This part takes 0.075 Nm at 3,200 rpm from a motor above a chiller's tank down to two impellers in the liquid. Heights count from the tank's floor: the impellers have 6.03 mm bores and are driven by 2 mm cross pins at 5 and 29.5 mm, the lower hub ends at 2 mm, a plastic bush with a 6.1 mm bore guides the part from 18 to 26.3 mm, the lid has a 7 mm hole at 196 mm, and the motor's own 6 mm shaft ends at 216 mm, inside a coupling of 6.03 mm bore that starts at 206 mm and has an M4 set screw at 211 mm. It stands in water, water-glycol or water-ethanol at -10 to 70 °C and in damp air above, must come out of the coupling again for service, and is needed 2,000 times a year.

All bores call for a plain 6 mm rod, so I take ground stainless 316 bar and leave its surface as it is: it already suits the bush, and nothing has to be turned. Sawn to 213.5 mm, it runs from the lower hub's end to 0.5 mm short of the motor's shaft.

The long free stretch between bush and coupling, 180 mm, could whirl. Taken as hinged at both ends, it first bends at 1.57 x √(12.3 / (0.224 x 0.18⁴)) = 360 Hz, far above the motor's 53 Hz.

Two cross holes are reamed to 1.98 mm, so that the 2 mm pins grip in the shaft. They leave 2 mm of steel on either side; the torque is small, 16 x 75 / (π x 6³) = 1.8 MPa in the full section.

At the top a flat, 9 mm long and 0.5 mm deep, takes the set screw. The burr that the screw raises stays below the round surface, so the shaft can still be drawn out of the coupling.

The part in build123d (millimetres):

```python
"""Pump shaft. Heights here count from 56 mm below the tank's floor."""

from build123d import *

UP = (0, 0, 1)
RIGHT = (1, 0, 0)
STANDING = (Align.CENTER, Align.CENTER, Align.MIN)
CUT = Mode.SUBTRACT
THICK = 1.52
WALL = 3
PUMP_Z = 62
CASING_H = 13
VANE_GAP = 0.5
PIN_Z = -4.5
PIN_D = 2
PLATE_Z = PUMP_Z + 2 * CASING_H
IMPELLER_Z = (PUMP_Z + WALL + VANE_GAP, PLATE_Z + THICK + VANE_GAP)
SHAFT_D = 6
SHAFT_Z = (58, 271.5)
SHAFT_FLAT = (2.5, 9)


def at(x, y, z, way=UP):
    """A place on a face, with z pointing along way."""
    return Plane((x, y, z), z_dir=way).location


def holes(places, d, reach=4):
    """Holes through the piece that is being built."""
    with Locations(*places):
        Cylinder(d / 2, 2 * reach, mode=CUT)


def block(x, y, z, mode=Mode.ADD):
    """A box between two values on each axis."""
    with Locations((min(x), min(y), min(z))):
        Box(*(abs(b - a) for a, b in (x, y, z)), align=Align.MIN, mode=mode)


with BuildPart() as shaft:
    with Locations((0, 0, SHAFT_Z[0])):
        Cylinder(SHAFT_D / 2, SHAFT_Z[1] - SHAFT_Z[0], align=STANDING)
    holes([at(0, 0, z + PIN_Z, RIGHT) for z in IMPELLER_Z], PIN_D - 0.02)
    block((SHAFT_FLAT[0], SHAFT_D), (-SHAFT_D, SHAFT_D), (SHAFT_Z[1] - SHAFT_FLAT[1], SHAFT_Z[1]), CUT)

result = shaft.part
```
